A robot's hub motor has a fixed axle that must not turn in its mount, yet a dealer must be able to drop the wheel out from below. This part closes the mount; 4,000 are needed a year.

Datum: the axle's centre, at mid-length of the mount; x across the axle, y along it, z up.

- Axle: 16 mm diameter, with a flat facing down at z=-6.5, along the whole mount.
- Mount: a steel block 44.45 (x) × 35.9 (y) with a half-round seat above the axle. Its underside is at z=-6, with M5 threads at (±15,±10).
- The motor's face stands at y=27.5 on one side.
- Torque on the axle: 15 N m peak, in both directions.
- Close to mopped floors; the wheel is taken out now and then.

The flat is what stops the axle from turning, so the cap must press on it and on nothing else. The flat lies 0.5 mm below the block. A plain flat plate therefore clamps the axle before it could touch the block, and needs no machined step.

Torque tries to pry the cap off at one edge of the flat, 4.7 mm from the centre: 15 / 0.0047 = 3.2 kN, shared by four M5 screws. Between screw rows 30 mm apart, that bends the plate with 22 N m. At 9.53 mm thick its section modulus is 543 mm³, and the stress from the torque 40 MPa.

The screws themselves bend it more, because it bridges the gap. Tightened to 5.5 N m, each pulls with about 5.5 / (0.2 × 0.005) = 5.5 kN. That is 22 kN in all, well over the 3.2 kN that pries. Each row's 11 kN acts 10.3 mm outside the flat's edge: 113 N m, or 208 MPa. Both together stay near 250 MPa, below the 355 MPa at which S355 yields; the screws must not be tightened much harder.

It is laser cut from S355 to the block's outline, with drilled 5.5 mm holes and 3 mm corners. Zinc plating keeps off rust and adds only microns to the clamping face.

CAD program (OpenSCAD, mm):

```openscad
// Axle cap. Its clamping face is z = 0 here, which lies 6.5 below the axle's centre; the plate extends down from there.

$fn = 96;

SIDES = [-1, 1];

function corners(x, y, at = [0, 0]) =
    [for (b = SIDES, a = SIDES) [at[0] + a * x, at[1] + b * y]];

CLEAR_5 = 5.5;
BLOCK_W = 44.45;
BLOCK_L = 35.9;
CAP_T = 9.53;
CAP_SCREWS = corners(15, 10);
CORNER_R = 3;

module rectangle_rounded(w, l, r) {
    offset(r = r)
        square([w - 2 * r, l - 2 * r], center = true);
}

translate([0, 0, -CAP_T])
    linear_extrude(height = CAP_T)
        difference() {
            rectangle_rounded(BLOCK_W, BLOCK_L, CORNER_R);
            for (at = CAP_SCREWS)
                translate(at)
                    circle(d = CLEAR_5);
        }
```
